- Gripping face on the first segment of a robot finger. It has to hold smooth bottles and tools up to 0.5 kg without marking them.
- Datum: finger axis z from the root joint; the palm side is −x.
- Seat: a flat at x −5.5 from z 12 to 41, between two shoulders. Part of it is open underneath, over a 3 mm slot.
- Fixing: two 2.2 mm thread-forming screws, heads 4.2 mm across and 1.8 high, in pilot holes at y 4.2, z 18 and y −4.2, z 35.
- Outline to keep within: the finger's section, 18 x 19 mm with 6.5 mm corners.
- Handled by students all day and replaced when worn, with a screwdriver only.
- 400 a year, plus spares.

The pad needs grip and some give, and it must wear well, so it is TPU. With 400 a year and spares, all alike, one small mould pays. The moulded face is also smoother and denser than a printed one.

The shape suits a simple two-part tool. The back is flat and forms the parting face, and the front is the finger's own rounded outline. At its thickest the pad is 3.5 mm. It is 16 mm wide, narrower than the finger, so its long edges end about 1.2 mm thick. Run out to the finger's full outline, they would taper to a thin lip that peels.

It is 28.8 mm long in the 29 mm seat, so the shoulders take the push along the finger. Two screws set diagonally hold both ends and both sides. Their heads sit on 0.8 mm of TPU. On 1.5 mm they would end 0.2 mm below the pad's crown, but the face curves away beside it, so their outer edges would stand about 0.3 mm proud. That is hard steel on a face that must not mark a bottle, and it lies outside the finger's outline. Seated 0.7 mm deeper, those edges are about 0.4 mm below the face. The screws reach 5.7 mm into the finger, whose pilot holes are 6 mm deep. Whether a bottle then stays unmarked is still to be tested.

The model, in build123d:

```python
"""Finger pad."""

from build123d import *

CLEAR = {2: 2.4, 3: 3.4, 4: 4.5}  # clearance holes
HEAD_ROOM = {2: 4.4, 3: 6.2}  # counterbores
DIGIT_SECTION = (18, 19, 6.5)
PAD_X, PAD_Z, PAD_SCREWS = -5.5, (12, 41), [(4.2, 18), (-4.2, 35)]
CUT, KEEP = Mode.SUBTRACT, Mode.INTERSECT
HERE = Location()
BACK_X = Rot(0, -90, 0)
FAR = 80


def listed(things):
    return things if isinstance(things, list) else [things]


def rod(places, d, start, end, mode=Mode.ADD):
    with Locations(*[p * Pos(0, 0, (start + end) / 2) for p in listed(places)]):
        Cylinder(d / 2, abs(end - start), mode=mode)


def block(x, y, z, mode=Mode.ADD, place=HERE):
    with Locations(place * Pos(sum(x) / 2, sum(y) / 2, sum(z) / 2)):
        Box(abs(x[1] - x[0]), abs(y[1] - y[0]), abs(z[1] - z[0]), mode=mode)


def across(width):
    return -width / 2, width / 2


def counterbored(places, m, grip, reach=0):
    """Holes for screws whose heads bear at these places."""
    rod(places, CLEAR[m], -grip, 0, CUT)
    if reach:
        rod(places, HEAD_ROOM[m], 0, reach, CUT)


PAD_SCREW_AT = [Pos(PAD_X - 0.8, y, z) * BACK_X for y, z in PAD_SCREWS]  # deep enough to keep the heads' edges below the curved face


def digit_bar(start, end):
    with BuildSketch(Plane.XY.offset(start)) as section:
        RectangleRounded(*DIGIT_SECTION)
    extrude(section.sketch, end - start)


with BuildPart() as pad:
    digit_bar(PAD_Z[0] + 0.1, PAD_Z[1] - 0.1)
    block((-FAR, PAD_X), across(DIGIT_SECTION[1] - 3), (0, FAR), KEEP)
    counterbored(PAD_SCREW_AT, 2, 2, 3)

result = pad.part
```
